- Root fitting of a drone's folding arm; it joins the arm's tube to a block on the frame.
- Datum: midway between two upright pins, at the arm's mid-height; x points along the open arm.
- Block: two lugs, with faces at z −15.3 and +15.5 mm, and a flat face behind at x −9.1.
- Pins: at y ±26. Each is 8 mm thick, narrowing to 6 mm at z −10.8; its step clamps the fitting on the lower lug.
- Motion: with the pin at y −26 out, the arm turns 90° about the other. The block's face must stop it at both ends.
- Tube: 25 mm outside, bonded, with an upright 5 mm dowel at x 28.
- Three motor wires, 3.5 mm each, pass through the middle. A plastic liner with round lips, glued into a 20 mm hole in the back wall, keeps them off its edge as the arm folds.
- Load: 87 N upward, 452 mm from the datum.
- 600 a year.

Thrust gives 87 × 0.452 = 39 N m at the pins. I mill the yoke from 6061 bar and ream both ears of each pin in line, since play here would show at the rotor.

The body is 30.6 mm high, for 0.2 mm of play between the lugs. At each pin it is cut away to two ears 4.5 mm thick, whose centres are 26 mm apart. Each ear bears 39 / 0.026 / 2 = 0.75 kN, or 750 / (4.5 × 6) = 28 MPa on the thinner shank.

The back is flat at x −9 and meets the block when the arm is open. The outer corners are square, and the one by the hinge pin stops the folded arm.

A sleeve, 30 mm across with flats at 28.6 mm, runs out to x 44. Its socket is 50 mm deep and 25.1 mm wide, which leaves room for adhesive. A 20 mm hole lets the wires through.

The model, in CadQuery:

```python
"""Arm yoke."""

import cadquery as cq

PIN_V = 26
PIN_D = 8
PIN_END = 6
EAR_R, EAR_T, YOKE_H, YOKE_CORE = 9, 4.5, 30.6, 32
SLEEVE_D, SLEEVE_FLATS, SLEEVE_END, SOCKET_FLOOR, LEAD_HOLE = 30, 28.6, 44, -6, 20
TUBE_D = 25
GLUE_LINE = 0.1
ROOT_BOLT = 28
DOWEL = (5, 3.2)
LEAD_IN = 0.5
REAMED = 0.05
SIDES = (1, -1)  # +y, -y


def sleeve(start, end):
    flats = cq.Workplane("YZ", origin=(start, 0, 0)).rect(SLEEVE_D + 2, SLEEVE_FLATS).extrude(end - start)
    return cq.Workplane("YZ", origin=(start, 0, 0)).circle(SLEEVE_D / 2).extrude(end - start).intersect(flats)


def make_arm_yoke():
    yoke = cq.Workplane("XY").slot2D(2 * (PIN_V + EAR_R), 2 * EAR_R, 90).extrude(YOKE_H / 2, both=True)
    yoke = yoke.union(
        cq.Workplane("XY").box(EAR_R, 2 * (PIN_V + EAR_R), YOKE_H, centered=(False, True, True))
    )  # its corner stops the folded arm

    gap = (
        cq.Workplane("XY")
        .box(4 * EAR_R, 40, YOKE_H - 2 * EAR_T)
        .edges("|X")
        .fillet(5.5)
    )
    for side in SIDES:
        yoke = yoke.cut(gap.translate((0, side * (YOKE_CORE / 2 + 20), 0)))

    yoke = yoke.union(sleeve(EAR_R, SLEEVE_END))
    yoke = (
        yoke.faces(">X")
        .workplane(origin=(0, 0, 0))
        .cboreHole(LEAD_HOLE, TUBE_D + GLUE_LINE, SLEEVE_END - SOCKET_FLOOR)
        .faces(">X")
        .edges("%CIRCLE")
        .edges(cq.selectors.RadiusNthSelector(0))
        .chamfer(LEAD_IN)
    )
    yoke = (
        yoke.faces(">Z")
        .workplane(origin=(0, 0, 0))
        .pushPoints([(0, side * PIN_V) for side in SIDES])
        .cboreHole(PIN_END, PIN_D, YOKE_H / 2)
        .faces(">Z")
        .edges("%CIRCLE")
        .edges(cq.selectors.RadiusNthSelector(0))
        .chamfer(LEAD_IN)
    )
    return yoke.faces(">Z").workplane(origin=(ROOT_BOLT, 0, 0)).hole(DOWEL[0] + REAMED)


result = make_arm_yoke()
```
